This is the lower half of a floor-roaming cat toy, a saucer 156 mm across with a 25 mm edge radius, joined to its upper half at z = 39 (mm, floor z = 0, centre x = y = 0) by four screws at radius 60, 30° off the x axis. Roller pins, 2 × 16 along x, lie at (±37.5, −32), z = 8.3 and (±37.5, 32), z = 7.5, inside rollers 9 wide, 15 across and 12.6 at their ends; a 35 mm turret turns at (0, −26), its 38 mm flange at z = 16.5; a gearbox lands at (±21, −15, 19.5), a USB board at (±10, 67.5, 35.8) with a push switch at (0, 57.5) that needs support from below, a tray at z = 37 with screws at ±(61.4, −24.2) and forks that reach down onto the roller pins, and a wiping ring hangs by two legs, 6.4 wide and 1 thick, centred on y = −26 with their outer faces at x = ±23.2. Six 29 × 14 openings, every 60° from x, and a 9.4 × 3.6 port at +y centre on the joint; hair must stay out, a cat loads it with 50 N, and 100,000 are made yearly.

A thin shell with this many mounting points, at 100,000 a year, is a moulding, and ABS takes the knocks. Since every opening in the rim is centred on the joint, this half has only half of each, and no slides are needed.

Walls are 2.4 mm, but 1.55 in the feet. That leaves an inside radius of 8.2 mm in a 19.5 mm foot, and the roller's corners reach √(4.5² + 6.3²) = 7.7. The pin seats open upward, so pins and rollers drop in from above; the tray's forks then hold the pins down against the push of the floor.

Round the turret a lip rises to z = 15, 1.5 mm under the flange, so hair has to climb over it. Bosses drafted by 0.7° meet the gearbox, board and tray at their heights. The joint screws enter from below through 6 mm wells, and their posts end in 5 mm spigots that locate the tray. A 1.1 × 1.6 mm lip centres the upper half and stops short of the openings.

CAD program (build123d, mm):

```python
"""Lower shell."""

import collections
import functools
import math
from build123d import *

DIAMETER = 156
RIM = 25  # radius of the fully rounded rim
SEAM = 39
RADIUS = DIAMETER / 2
BELLY = SEAM - RIM
WALL = 2.4
REVEAL = 0.3  # shadow line at the seam
LIP_W, LIP_H = 1.1, 1.6  # locating lip
SLOTS, SLOT_W, SLOT_H, SLOT_EDGE = 6, 29, 14, 0.4
COLLAR_R, COLLAR_Z, COLLAR_SLOPE = 45, 10, 0.7
FOOT_X, FOOT_Y, FOOT_D, FOOT_Z, FOOT_SLOPE, FOOT_FLARE = 37.5, 32, 19.5, 5.3, 0.085, 6
FOOT_WALL, SOLE = 1.55, 1.2
ROLLER_D = 15
ROLLER_W = 9
OUTRIGGER_LIFT = 0.8  # the front rollers hang clear, so that the tyres carry the weight, also when worn by 0.4
LEG_X, LEG_W, LEG_T, LEG_BARB, LEG_PLAY = 23.2, 6.4, 1, 0.8, 0.2  # two tapered, barbed legs, loose in the collar
DRAFT, PIN_DRAFT = 0.7, 0.55
LEAN = math.tan(math.radians(DRAFT))
ROOT = 0.6
SEAT_ROOT = 0.3
LEAD = 0.3  # lead-in of bores and spigots
SHAFT_D = 2
BORE_FLOOR = 0.8
ROLLER_PIN_L = 16
SMALL_BOSS = 4.8
SMALL_PILOT = 1.6
LARGE_BOSS, LARGE_PILOT, LARGE_HOLE = 6.2, 2.1, 2.9  # 2.6 mm tapping screws
POST_R, POST_D, WELL_D, WELL_FLOOR, SPIGOT_D = 60, 9, 6, 1.8, 5
TRAY_SCREW_R, TRAY_SCREW_ANGLE = 66, 21.5
TRAY = 1.8
TRAY_GAP = 0.2
CAP = TRAY_GAP + TRAY  # depth of the tray's underside below the seam
TURRET_Y = -26
TURRET_D = 35
TURRET_TOP = 17.7
TURRET_ROOF = 1.2
FLANGE_D = 38
TURRET_LIP_D = FLANGE_D + 1.6
LIP_GAP, BARREL_GAP = 1.5, 0.9  # cocked by the 1.8 degrees of its play, the turret closes these by 0.8 and 0.4
MODULE = 0.5
PINION_TEETH = 10
WHEEL_TEETH = 32
CENTRES = MODULE * (PINION_TEETH + WHEEL_TEETH) / 2
MOTOR_FLATS = 15
MOTOR_L = 25
MOTOR_SHAFT = 9.5
CASE_WALL = 1.4
LUG_T = 1.8
CASE_HALF = MOTOR_FLATS / 2
MOTOR_ROOM = MOTOR_L + 0.3
DRIVE_Z = COLLAR_Z + WALL + CASE_WALL + CASE_HALF
DRIVE_GEARS = [(0, TURRET_Y + k * CENTRES) for k in range(3)]  # output wheel, spur wheel, crown wheel
DRIVE_MOTOR_Y = DRIVE_GEARS[2][1] + 3.2 + BORE_FLOOR + MOTOR_SHAFT
DRIVE_ROOM = (-11, 11, TURRET_Y - 9.5, DRIVE_MOTOR_Y + MOTOR_ROOM)
MOUNT_SCREWS = [(21, -15), (-21, -15)]
BOARD_T = 1.6
USB_H = 3.2
PORT_W, PORT_H, PORT_TOP = 9.4, 3.6, SEAM - USB_H / 2
PORT_OUTLINE = [(7.5, 53.5), (14, 63), (14, 72.5), (6, 74), (6, 76.4)]
PORT_SCREWS = [(10, 67.5), (-10, 67.5)]
BUTTON_Y = 57.5


def polar(r, angle):
    return r * math.cos(math.radians(angle)), r * math.sin(math.radians(angle))


CENTRE = [(0, 0)]
FEET = [(sx * FOOT_X, sy * FOOT_Y, ROLLER_D / 2 + OUTRIGGER_LIFT * (sy < 0)) for sy in (-1, 1) for sx in (-1, 1)]
POSTS = [polar(POST_R, a) for a in (30, 150, 210, 330)]
TRAY_SCREWS = [polar(TRAY_SCREW_R, a - TRAY_SCREW_ANGLE) for a in (0, 180)]
TURRET_CEILING = TURRET_TOP - TURRET_ROOF
LOW = (Align.CENTER, Align.CENTER, Align.MIN)


def turned(outline, places=CENTRE, mode=Mode.ADD):
    """An outline of (radius, z), revolved about an upright axis at each place."""
    with BuildSketch(Plane.XZ) as section:
        Polygon(*outline, align=None)
    body = revolve(section.sketch, Axis.Z, mode=Mode.PRIVATE)
    with Locations(*places):
        add(body, mode=mode)


def post(places, root, tip, d, mode=Mode.ADD, lead=0):
    """A drafted round post, d across at its tip."""
    r, back = d / 2, math.copysign(lead, root - tip)
    nose = [(r, tip + back), (r - lead, tip)] if lead else [(r, tip)]
    turned([(0, root), (r + LEAN * abs(tip - root), root), *nose, (0, tip)], places, mode)


def bore(places, mouth, end, d, lead=LEAD, draft=0):
    """A pin hole, d across behind the lead-in at its mouth."""
    r = d / 2
    entry = [(r + lead, mouth), (r, mouth + math.copysign(lead, end - mouth))] if lead else [(r, mouth)]
    turned([(0, mouth), *entry, (r - abs(end - mouth) * math.tan(math.radians(draft)), end), (0, end)], places, Mode.SUBTRACT)


def deep_bore(places, mouth, end, d):
    """A drafted hole that is d across where the screw or shaft bears, about 4 from its mouth."""
    bore(places, mouth, end, d + 0.08, draft=PIN_DRAFT)


def block(area, root, tip, corner=0, mode=Mode.ADD, lean=DRAFT):
    """A drafted block on the area (x0, x1, y0, y1) at its root."""
    x0, x1, y0, y1 = area
    with BuildSketch(Plane.XY.offset(root)) as plan:
        with Locations(((x0 + x1) / 2, (y0 + y1) / 2)):
            RectangleRounded(x1 - x0, y1 - y0, corner) if corner else Rectangle(x1 - x0, y1 - y0)
    extrude(plan.sketch, tip - root, taper=lean, mode=mode)


def round_inside(body, radius, where=lambda middle: True):
    """Rounds the sharp inside corners of a moulding, or those whose middles lie where given."""
    sides = collections.defaultdict(list)
    for face in body.faces():
        for edge in face.edges():
            sides[edge].append((face.normal_at(edge @ 0.5), edge % 0.5))
    hollow = [edge for edge, ((normal, way), *others) in sides.items() if others and normal.cross(others[0][0]).dot(way) < -0.4]
    fillet([edge for edge in hollow if where(edge @ 0.5)], radius)


def level(z):
    return lambda middle: abs(middle.Z - z) < 0.01


@functools.cache
def saucer(inset=0):
    """The round body, or the surface that lies inset under its skin."""
    with BuildPart() as body:
        with BuildSketch(Plane.XZ):
            with Locations((0, SEAM)):
                SlotOverall(DIAMETER - 2 * inset, 2 * (RIM - inset))
            split(bisect_by=Plane.YZ)
        revolve(axis=Axis.Z)
    return body.part


@functools.cache
def belly(inset=0):
    """The saucer with its four flared feet and its collar."""
    foot_r, collar_z = FOOT_D / 2 - inset * FOOT_WALL / WALL, COLLAR_Z + inset
    with BuildPart() as body:
        add(saucer(inset))
        turned([(0, FOOT_Z), (foot_r, FOOT_Z), (foot_r + FOOT_SLOPE * 18, FOOT_Z + 18), (0, FOOT_Z + 18)], [f[:2] for f in FEET])
        roots = [e for e in body.edges() if BELLY - 0.1 < e.center().Z < BELLY + 6 and abs(e.center().Y) > 15 and e.bounding_box().size.X < 25]
        fillet(roots, FOOT_FLARE + 0.8 * inset)
        r = COLLAR_R - inset / 2
        turned([(0, collar_z), (r, collar_z), (r + 5 * COLLAR_SLOPE, collar_z + 5), (0, collar_z + 5)])
    return body.part


@functools.cache
def rim_openings():
    """Six feather slots and the charging port, all centred on the seam."""
    with BuildPart() as openings:
        for k in range(SLOTS):
            with BuildSketch(Plane.YZ.offset(RADIUS - 10)) as slot:
                with Locations((0, SEAM)):
                    SlotOverall(SLOT_W, SLOT_H)
            add(extrude(slot.sketch, 14, mode=Mode.PRIVATE), rotation=(0, 0, 360 * k / SLOTS))
        with BuildSketch(Plane.XZ.offset(4 - RADIUS)):  # USB Type-C opening
            with Locations((0, SEAM)):
                SlotOverall(PORT_W, PORT_H)
        extrude(amount=-8)
    return openings.part


def beside_slots(width):
    """The room above the seam round each slot, which the locating lip leaves out."""
    with BuildSketch(Plane.XY.offset(SEAM)) as plan:
        with PolarLocations(RADIUS - 3, SLOTS):
            Rectangle(12, width)
    extrude(plan.sketch, LIP_H + 1, mode=Mode.SUBTRACT)


def slotted(body):
    """A body with the rim's openings cut, and the slots' outer edges rounded."""
    with BuildPart() as skin:
        add(body)
        add(rim_openings(), mode=Mode.SUBTRACT)
        on_skin = lambda p: abs(math.hypot(math.hypot(p.X, p.Y) - RADIUS + RIM, p.Z - SEAM) - RIM) < 0.01
        fillet([e for e in skin.edges(Select.NEW) if on_skin(e @ 0.5) and abs(e.center().X) > SLOT_W / 2], SLOT_EDGE)
    return skin.part


@functools.cache
def pin_seats(pin_z):
    """The sole of a foot beside its roller, with two open seats for the pin."""
    window, top = ROLLER_W + 0.8, pin_z + 2
    with BuildPart() as seats:
        Cylinder(FOOT_D / 2 - 0.7, SOLE, align=LOW)
        with BuildSketch():
            Circle(FOOT_D / 2 - 0.7)
            Rectangle(FOOT_D, 5, mode=Mode.INTERSECT)
        extrude(amount=top - FOOT_Z)
        block((-window / 2 - 0.06, window / 2 + 0.06, -FOOT_D, FOOT_D), top - FOOT_Z, 0, mode=Mode.SUBTRACT)
        r, z = SHAFT_D / 2 + 0.03, pin_z - FOOT_Z
        with BuildSketch(Plane.YZ):
            with Locations((0, z + 0.03)):
                Circle(r)
            Polygon((-r, z + 0.03), (r, z + 0.03), (r + 0.03, z + 1.6), (r + 0.4, z + 2), (-r - 0.4, z + 2), (-r - 0.03, z + 1.6), align=None)
        extrude(amount=ROLLER_PIN_L / 2 + 0.2, both=True, mode=Mode.SUBTRACT)
    return seats.part.moved(Location((0, 0, FOOT_Z)))


inner_r, floor, lip_foot = RADIUS - WALL, COLLAR_Z + WALL, TURRET_LIP_D / 2 + ROOT + 0.1
cap, port_z, lug_z = SEAM - CAP, PORT_TOP - BOARD_T, DRIVE_Z - LUG_T
with BuildPart() as fittings:
    post(POSTS, COLLAR_Z, cap, POST_D)
    post(POSTS, cap, SEAM - 0.1, SPIGOT_D, lead=LEAD)
    round_inside(fittings, SEAT_ROOT)
    post(TRAY_SCREWS, COLLAR_Z, cap, LARGE_BOSS)
    post(PORT_SCREWS, COLLAR_Z, port_z, SMALL_BOSS)
    post(MOUNT_SCREWS, COLLAR_Z, lug_z, SMALL_BOSS)
    post([(0, BUTTON_Y)], COLLAR_Z, port_z, 2.6)  # under the switch
    with BuildPart() as lip:  # round the turret, with its root on a piece of the floor
        post([(0, TURRET_Y)], COLLAR_Z, floor, 2 * lip_foot)
        post([(0, TURRET_Y)], COLLAR_Z, TURRET_CEILING - LIP_GAP, TURRET_LIP_D)
        round_inside(lip, ROOT)
    for side in (-1, 1):  # ribs that locate the gearbox
        x = side * (DRIVE_ROOM[1] + CASE_WALL + 0.8)
        block((x - 0.7, x + 0.7, 8, 20), floor - 1, floor + 3)
    add(belly(1), mode=Mode.INTERSECT)
with BuildPart() as shell:
    add(slotted(belly()))
    split(bisect_by=Plane.XY.offset(SEAM), keep=Keep.BOTTOM)
    add(belly(WALL), mode=Mode.SUBTRACT)
    round_inside(shell, WALL / 2, level(floor))  # within the collar
    add(fittings.part)
    round_inside(shell, ROOT, lambda middle: math.hypot(middle.X, middle.Y - TURRET_Y) > lip_foot and belly(1).is_inside(middle))  # the fittings' roots
    turned([(inner_r, SEAM), (inner_r + LIP_W, SEAM), (inner_r + LIP_W, SEAM + LIP_H - LEAD), (inner_r + LIP_W - LEAD, SEAM + LIP_H), (inner_r, SEAM + LIP_H)])
    beside_slots(SLOT_W + 5)
    turned([(RADIUS - REVEAL, SEAM - REVEAL), (RADIUS + 1, SEAM - REVEAL), (RADIUS + 1, SEAM + 1), (RADIUS - REVEAL, SEAM + 1)], mode=Mode.SUBTRACT)
    for x, y, pin_z in FEET:
        with Locations((x, y)):
            add(pin_seats(pin_z))
    add(rim_openings(), mode=Mode.SUBTRACT)
    tongue_x, tongue_y = PORT_OUTLINE[-1]  # recess for the port board
    block((-tongue_x - 0.4, tongue_x + 0.4, tongue_y - 3, tongue_y + 0.3), SEAM + LIP_H, port_z - 0.2, mode=Mode.SUBTRACT)
    post([(0, TURRET_Y)], TURRET_CEILING, COLLAR_Z, TURRET_D + 2 * BARREL_GAP, Mode.SUBTRACT)
    for side in (-1, 1):  # slots for the ring carrier's legs, with room for the barbs to pass
        x0, x1 = sorted((side * (LEG_X - LEG_T - LEG_BARB), side * (LEG_X + LEG_PLAY)))
        block((x0, x1, TURRET_Y - LEG_W / 2 - LEG_PLAY, TURRET_Y + LEG_W / 2 + LEG_PLAY), floor, COLLAR_Z, mode=Mode.SUBTRACT)
    post(POSTS, COLLAR_Z, cap - WELL_FLOOR, WELL_D, Mode.SUBTRACT)
    bore(POSTS, cap - WELL_FLOOR, SEAM, LARGE_HOLE, 0)
    deep_bore(TRAY_SCREWS, cap, 21, LARGE_PILOT)
    deep_bore(PORT_SCREWS, port_z, 21.5, SMALL_PILOT)
    deep_bore(MOUNT_SCREWS, lug_z, floor, SMALL_PILOT)

result = shell.part
```
